The magnet of a contactor, with 750 turns at 24 V and 50 Hz, pulls this part 2.9 mm forward and then holds it against 16.4 N of springs. Sizes run forward from its seat on a plastic carrier, whose cheeks stand 12.2 mm apart and hold a 2 mm cross pin 2.5 mm in front of the seat. At rest, the fixed core's pole faces are 15.6 mm forward: a centre pole 9 by 12 mm and two outer poles 5 by 12, with their outer sides 31 mm apart. The coil's bobbin begins 8.4 mm forward; it is 20.6 mm high and has a bore of 12.5 by 9.5 mm at its narrowest. All three poles should meet squarely, and the fixed core already provides the gap against sticking. We build 200,000 a year.

Alternating flux would drive eddy currents through solid steel, so the core is a stack of 0.5 mm laminations, stamped and interlocked to 12 mm. An E shape matches the three fixed poles. Its legs are equally long, so their faces can be ground in one plane.

The centre leg is 9 by 12 mm and peaks at 24 / (4.44 × 50 × 750 × 108e-6) = 1.33 T. Half that flux returns through each outer leg and each side of the back. These are 5 mm thick and carry 1.33 × 4.5 / 5 = 1.2 T.

The core is 12.7 mm deep, which is the 15.6 mm to the poles less the 2.9 mm stroke. When closed, its back stays 0.5 mm clear of the bobbin.

The pin presses into a 1.98 mm hole in the middle of the back, where the flux parts to either side. On this one pin the core can tilt until the poles seat.

CAD program (FreeCAD, mm):

```python
"""Moving core."""

import FreeCAD as App
import Part
from FreeCAD import Vector

PIN_GRIP = 0.02
STROKE = 2.9
BAR_X = (21.8, 25.4)
STACK = 12
CORE_Z = 15.5
CENTRE_LEG = 9
LEG = 5
POLE_X = 41
PIN_D = 2


def span(middle, size):
    return middle - size / 2, middle + size / 2


def symmetric(points):
    """Half an outline, completed about its first axis."""
    return points + [(a, -b) for a, b in reversed(points)]


def profile(points, y):
    """An outline in x and z, extruded from y[0] to y[1]."""
    corners = [Vector(a, y[0], b) for a, b in points]
    face = Part.Face(Part.makePolygon(corners + corners[:1]))
    return face.extrude(Vector(0, y[1] - y[0], 0))


def e_core(height, centre_gap):
    """An E with its back at x = 0 and its pole faces at x = height."""
    window = CORE_Z - LEG
    return profile(symmetric([(0, CORE_Z), (height, CORE_Z), (height, window), (LEG, window), (LEG, CENTRE_LEG / 2),
                              (height - centre_gap, CENTRE_LEG / 2)]), span(0, STACK))


stock = 0

core = e_core(POLE_X - STROKE - BAR_X[1] + stock, 0)
pin_hole = Part.makeCylinder((PIN_D - PIN_GRIP) / 2, 2 * STACK, Vector(LEG / 2, -STACK, 0), Vector(0, 1, 0))

result = core.cut(pin_hole)
Part.show(result)
```
